This part ties a NEMA 23 motor to a window frame in a sash drive; ten are needed a year, for dry rooms. Measured from the motor's axis and flange face, it meets the flange (56.4 mm square with a 0.5 mm chamfer round its face, pilot 38.1 x 1.6 mm, four 5.1 mm holes on a 47.14 mm square), the frame's face 30.5 mm to one side and parallel to the axis, and a 3.5 mm countersunk frame screw 92.5 mm behind the flange face at axis height. A guide block on the frame is bolted in front of it by the two frame-side M5 flange screws and takes the drive force, which leaves 1.7 N m of motor torque, and at the rear screw about 11 N from the drive and a share of the unit's 1.65 kg. A power adapter is lowered in behind it with its cord attached; the cord's 9.5 mm boot points forward, 42.4 mm above the axis and 9.2 mm away from the frame side. Cooling fins start 59.2 mm above the axis, and the air must pass between them.

Between the motor's side and the frame there is 2.3 mm. Sheet of 1.52 mm fits there and leaves 0.8 mm of air, so I fold one piece of DC01: a plate before the flange and a leg along the frame. It is laser cut, bent once and zinc coated.

The plate is 59 mm wide and 87 mm high. Its top lies 58.8 mm above the axis, just under the fins. The pilot hole is 38.4 mm and the four flange holes are 5.3 mm. The two by the leg end 1.5 mm from the start of the bend, where bending would pull them oval, so all four are drilled afterwards.

A notch 12 mm wide is open at the top, so the adapter drops in with its cord on and the boot has 1.25 mm around it. The leg is 104 mm long, and its top edge slopes down to 61 mm at the free end. The 5 mm screw hole there is countersunk to 7 mm from the motor's side, so the screw goes straight into the frame.

The model, in build123d:

```python
"""Bracket. The plate's outer face is z = 0, and the motor's flange face lies on z = 1.52. The lower edge is y = 0, and the motor's axis is at x = 0, y = 28.2. The leg folds up along +z, which is to the motor's rear."""

import math
from build123d import *

FRAME = 56.4  # NEMA 23
MOUNT_PITCH = 47.14
PILOT_D = 38.1
MOUNTS = [(x * MOUNT_PITCH / 2, y * MOUNT_PITCH / 2) for x, y in ((1, -1), (1, 1), (-1, 1), (-1, -1))]  # the third, upper left seen from the motor, stays empty
SHEET_T, BEND_R = 1.52, 1.3
PLATE_LEFT, LEG_X = -28.5, 29  # from the motor's axis; the leg's inner face
PLATE_H = 87  # ends under the heat sink's fins, so that their channels stay open
LEG_L, LEG_END_H, LEG_RISE = 104, 61, 17  # the top edge climbs toward the plate at this angle
LEG_TOP_L = LEG_L - (PLATE_H - LEG_END_H) / math.tan(math.radians(LEG_RISE))
LEG_HOLE_D, LEG_HOLE_IN = 5, 10  # for a countersunk screw of 3.5 into the window's frame
LEG_SINK_D = 7  # the countersink goes 1 deep into this sheet
PILOT_HOLE_D, BOLT_HOLE_D = PILOT_D + 0.3, 5.3
CORD_NOTCH_W = 12  # open at the top, so that the adapter drops in with its cord on
BRACKET_R = 1
PAD_T = 1.5
SEAM_Z = 12.7
CORD_X = -10
AXIS_Z = FRAME / 2
ADAPTER_X = 0.8
ADAPTER_Z = FRAME + PAD_T


def cord_notch():
    with BuildSketch() as notch:
        with Locations((ADAPTER_X + CORD_X, PLATE_H)):
            SlotCenterToCenter(2 * (PLATE_H - ADAPTER_Z - SEAM_Z), CORD_NOTCH_W, rotation=90)
    return notch.sketch


outside, bend_end = LEG_X + SHEET_T, SHEET_T + BEND_R
with BuildPart() as bracket:
    with BuildSketch(Plane.XZ) as profile:
        Polygon((PLATE_LEFT, 0), (outside, 0), (outside, LEG_L), (LEG_X, LEG_L), (LEG_X, SHEET_T), (PLATE_LEFT, SHEET_T), align=None)
        fillet(profile.vertices().sort_by_distance((outside, 0, 0))[0], bend_end)
        fillet(profile.vertices().sort_by_distance((LEG_X, SHEET_T, 0))[0], BEND_R)
    extrude(amount=-PLATE_H)
    with BuildSketch(Plane.YZ):
        Polygon((PLATE_H, LEG_TOP_L), (PLATE_H, LEG_L), (LEG_END_H, LEG_L), align=None)
    extrude(amount=outside, mode=Mode.SUBTRACT)
    fillet(bracket.edges().filter_by(Axis.X).group_by(Axis.Z)[-1] + bracket.edges().filter_by(Axis.Z).group_by(Axis.X)[0], BRACKET_R)
    with BuildSketch():
        with Locations((0, AXIS_Z)):
            Circle(PILOT_HOLE_D / 2)
            with Locations(*MOUNTS):
                Circle(BOLT_HOLE_D / 2)
        add(cord_notch())
    extrude(amount=SHEET_T, mode=Mode.SUBTRACT)
    fillet([e for e in bracket.edges().filter_by(Axis.Z).group_by(Axis.Y)[-1] if abs(e.center().X - ADAPTER_X - CORD_X) < CORD_NOTCH_W], BRACKET_R)
    with Locations(Location((LEG_X, AXIS_Z, LEG_L - LEG_HOLE_IN), (0, -90, 0))):
        CounterSinkHole(LEG_HOLE_D / 2, LEG_SINK_D / 2, counter_sink_angle=90)

result = bracket.part
```
